One upright carries the whole overhung cross axis of a desktop 3D printer. It stands on a 60 mm wide rail, and its top is 300 mm above that rail. Heights count from its foot. Braces are bolted to its front and right faces with M8 at 34 and 68 mm. An end plate is bolted to its left face with M8 at 235 and 280 mm, and a clamp block sits on top with one M10 screw on the axis, reaching 20 mm down. All the side bolts lie on the middle of their faces, and the front, left and right faces are 30 mm from the axis. The beam and its load lean on the column with up to 20 N m sideways and about 12 N m forwards. Of this, 45 N moves to and fro, up to 240 mm from the axis, and may sink no more than 0.05 mm there through the column's bending. Build rate: 50 a year.

Stiffness decides this part. The moving 45 N at 240 mm makes 10.8 N m. With 30 cm⁴ taken for a 60 x 60 slotted profile of 6063-T6, a 300 mm column tilts 10 800 x 300 / (70 000 x 300 000) = 0.00015 rad, which lowers the load by 0.04 mm. A 45 mm profile of like shape would have about a third of the stiffness and sink three times as far.

The profile's slots take every side bolt on slot nuts, so braces and end plate can be shifted until the beam is level, and no side hole is drilled. The work is one sawn length and one M10 thread, 25 mm deep, in the 8.5 mm core at the top. The foot has no thread: it stands on its sawn end and the two braces hold it.

The model, in FreeCAD:

```python
"""Column, drawn upside down: its top, with the thread, is at z = 0 and its foot at z = 300."""

import FreeCAD as App
import Part
from FreeCAD import Vector
from math import hypot

Z = Vector(0, 0, 1)
CORE = {2: 1.6, 3: 2.5, 4: 3.3, 5: 4.2, 6: 5.0, 8: 6.8, 10: 8.5}
PROFILE, PROFILE_R, SKIN = 60, 4.5, 1.8
SLOT, SLOT_LIP, SLOT_DEPTH, CHAMBER = 10.2, 4.5, 12, 20
SLOT_STEP, SLOT_STEP_DEPTH = 15, 0.8
SLOT_FLOOR, WEB, HUB_D = 2.5, 2.2, 17
END_THREAD = 25
HALF = PROFILE / 2
COLUMN_L = 300


def prism(points, length):
    outline = Part.makePolygon([Vector(x, y, 0) for x, y in points + points[:1]])
    return Part.Face(outline).extrude(Z * length)


def upright_edges(shape):
    return [e for e in shape.Edges if e.BoundBox.ZLength > 1]


def corners_at(shape, *points):
    return [e for e in upright_edges(shape)
            if any(hypot(e.CenterOfMass.x - x, e.CenterOfMass.y - y) < 0.01 for x, y in points)]


def slot(length):
    """A T-slot for M8 nuts, opening toward +y at y = 0."""
    right = [(SLOT_STEP / 2, 1), (SLOT_STEP / 2, -SLOT_STEP_DEPTH), (SLOT / 2, -SLOT_STEP_DEPTH), (SLOT / 2, -SLOT_LIP),
             (CHAMBER / 2, -SLOT_LIP), (CHAMBER / 2, -SLOT_DEPTH), (0.6, -SLOT_DEPTH)]
    body = prism([(-x, y) for x, y in right] + [(0, -SLOT_DEPTH - 0.6)] + right[::-1], length)
    return body.makeFillet(0.8, [e for e in upright_edges(body) if abs(abs(e.CenterOfMass.x) - CHAMBER / 2) < 0.01])


def corner_void(length):
    wall, skin, floor, web = CHAMBER / 2 + SKIN, HALF - SKIN, HALF - SLOT_DEPTH - SLOT_FLOOR, WEB / 2
    void = prism([(skin, wall), (skin, skin), (wall, skin), (wall, floor), (web, floor), (web, web), (floor, web), (floor, wall)], length)
    void = void.cut(Part.makeCylinder(HUB_D / 2, length))
    void = void.makeFillet(1, [e for e in upright_edges(void) if min(e.CenterOfMass.x, e.CenterOfMass.y) < skin - 1])
    return void.makeFillet(PROFILE_R - SKIN, corners_at(void, (skin, skin)))


def profile(length):
    """A length of 60 x 60 with M10 in its core at z = 0."""
    body = Part.makeBox(PROFILE, PROFILE, length, Vector(-HALF, -HALF, 0))
    body = body.makeFillet(PROFILE_R, upright_edges(body))
    void = corner_void(length)
    groove = slot(length).translated(Vector(0, HALF, 0))
    cuts = []
    for angle in (0, 90, 180, 270):
        cuts.append(void.rotated(Vector(0, 0, 0), Z, angle))
        cuts.append(groove.rotated(Vector(0, 0, 0), Z, angle))
    body = body.cut(cuts)
    body = body.cut(Part.makeCylinder(CORE[10] / 2, length))
    return body.cut(Part.makeCylinder(10 / 2, END_THREAD))


column = profile(COLUMN_L)

result = column
Part.show(result)
```
